- Job: the floor between dirt below and clean air above in a robot vacuum cleaner's bin. It carries two filters and holds the fan's housing down.
- Datum: x, y from the robot's middle, y forward; z from the floor.
- Bin outline: radius 175.9, x ±102.2, front edge y -62.2. The base's rim is at z 49. The top shell's wall is 2 mm thick and stands on this part at z 51.5.
- Filters: 52 x 46 x 16 mm, centred at (±66, -112.5), top face at z 51.5, pressed down by lids. The frame is 2.5 mm wide, with a foam ring 2.4 mm thick round it.
- Fan tower: 47.2 mm outside at its top, z 49, centred at (0, -117); air passage 43 mm.
- Four 2.9 mm screws pass through at (±88, -80), (±64, -146).
- Bin door: hangs under the front edge on 3 mm pins, their axis at y -65.2, z 47.3. Their slots in the base are open at the top; this part closes them, and stops the door when it is fully open.
- Suction above: 0.6 kPa, about 13 N over the whole area.
- 500,000 a year.

Any leak here sends dust into the fan, so base, filters and tower all meet one moulding. It is a 2.5 mm ABS plate to the bin's full outline, clamped between base and top by the four screws. The 13 N of suction is small for it.

Each filter sits in a well that hangs from the plate, with 2 mm walls. The gap round the filter is 1.7 mm, which squeezes the 2.4 mm foam by 30%. A chamfer at the well's mouth leads the foam in. The floor is open but for a ledge as wide as the filter's frame, so all of the paper is exposed.

Round the 43 mm fan hole a ring hangs down 2.5 mm and centres the tower. The plate's underside and the tower's top are both at z 49. With nothing soft between, a tower 0.1 mm short would let dust past the filters and leave the fan's housing loose. So the underside has a recess inside the ring, 48 mm across and 0.7 mm deep, which leaves 1.8 mm of plate. A ring of soft foam, 1 mm thick, 48 mm outside and 43 mm inside, is glued into it. The tower squeezes it by 30%, and one that is 0.1 mm short still by 20%. On the upper face a lip, 1.5 mm high, locates the top shell.

All of this pulls straight: the mould's halves meet in the floors of the wells, with no slides.

CAD program (FreeCAD, mm):

```python
"""Bin divider. It parts the dirt from the clean air, carries the filters and holds the fan's housing down."""

import math

import FreeCAD as App
import Part
from FreeCAD import Vector

SIDES = (1, -1)  # right, left


def pairs(*points):
    """Each point and its mirror image on the left."""
    return [(side * x, y) for x, y in points for side in SIDES]


draft = 0.6
lean = math.tan(math.radians(draft))
wall = 2
big_hole = 3.2
chamfer_z = 20
bin_front, bin_x, bin_r, bin_wall = -62.2, 102.2, 175.6, 2.5
divider_z = 49
bin_screws = pairs((88, -80), (64, -146))
fan = (0, -117)
tower_r = 21.5
tower_gasket_t = 1  # foam ring, glued in over the tower's top
filters = pairs((66, -112.5))
filter_size = (52, 46, 16)
filter_play = 1.7


def patch(centre, size, z, more, radius):
    """A rounded rectangle about a centre at height z, grown by more all round."""
    x = size[0] / 2 + more - radius
    y = size[1] / 2 + more - radius
    arcs = []
    for start, side_x, side_y in ((0, 1, 1), (90, -1, 1), (180, -1, -1), (270, 1, -1)):
        middle = Vector(centre[0] + side_x * x, centre[1] + side_y * y, z)
        arcs.append(Part.makeCircle(radius, middle, Vector(0, 0, 1), start, start + 90))
    edges = []
    for arc, following in zip(arcs, arcs[1:] + arcs[:1]):
        edges.append(arc)
        edges.append(Part.makeLine(arc.valueAt(arc.LastParameter), following.valueAt(following.FirstParameter)))
    return Part.Wire(edges)


def prism(centre, size, more, radius, z0, z1, taper=draft):
    """A rounded block from z0 to z1. It narrows on its way by taper, the draft."""
    inset = abs(z1 - z0) * math.tan(math.radians(taper))
    start = patch(centre, size, z0, more, radius)
    end = patch(centre, size, z1, more - inset, radius - inset)
    return Part.makeLoft([start, end], True, True)


def bore(d, z0, z1, at):
    """The cylinder of a plain round hole."""
    return Part.makeCylinder(d / 2, z1 - z0, Vector(at[0], at[1], z0))


bin_rim_r = bin_r + (divider_z - chamfer_z) * lean
divider_top = divider_z + bin_wall


def bin_plate(z0, z1, inset=0):
    """The bin's outline, drawn in by inset and extruded from z0 to z1."""
    half, front, radius = bin_x - inset, bin_front - inset, bin_rim_r - inset
    back = -math.sqrt(radius ** 2 - half ** 2)
    right, left = Vector(half, back, z0), Vector(-half, back, z0)
    sides = Part.makePolygon([left, Vector(-half, front, z0), Vector(half, front, z0), right])
    arc = Part.Arc(right, Vector(0, -radius, z0), left).toShape()
    return Part.Face(Part.Wire(sides.Edges + [arc])).extrude(Vector(0, 0, z1 - z0))


filter_z = divider_top - filter_size[2]

rim_top = divider_top + 1.5
rim = bin_plate(divider_top, rim_top, wall + 0.2).cut(bin_plate(divider_top, rim_top, wall + 1.4))  # locates the top
collar_z = divider_z - 2.5
collar = bore(2 * (tower_r + 4.1), collar_z, divider_z, fan)
housings = [prism(at, filter_size, filter_play + wall, 4, divider_z, filter_z - wall) for at in filters]
divider = bin_plate(divider_z, divider_top).multiFuse([rim, collar] + housings).removeSplitter()

mouth_r = tower_r + 2.5
cuts = [
    Part.makeCone(mouth_r + 0.5, mouth_r - 0.2, 0.7, Vector(fan[0], fan[1], collar_z)),
    bore(2 * tower_r, collar_z, divider_top, fan),
    bore(2 * tower_r + 5, collar_z, divider_z + 0.7 * tower_gasket_t, fan),  # for the foam ring, which the tower squeezes by 30%
]
for at in filters:
    cuts.append(prism(at, filter_size, filter_play, 2, divider_top, filter_z))
    cuts.append(prism(at, filter_size, filter_play + 0.7, 2.7, divider_top, divider_top - 1, 45))
    opening = Part.Face(patch(at, filter_size, filter_z - wall, -2.5, 2))
    cuts.append(opening.extrude(Vector(0, 0, wall)))
for at in bin_screws:
    cuts.append(bore(big_hole, divider_z, divider_top, at))
for tool in cuts:
    divider = divider.cut(tool)

result = divider.removeSplitter()
Part.show(result)
```
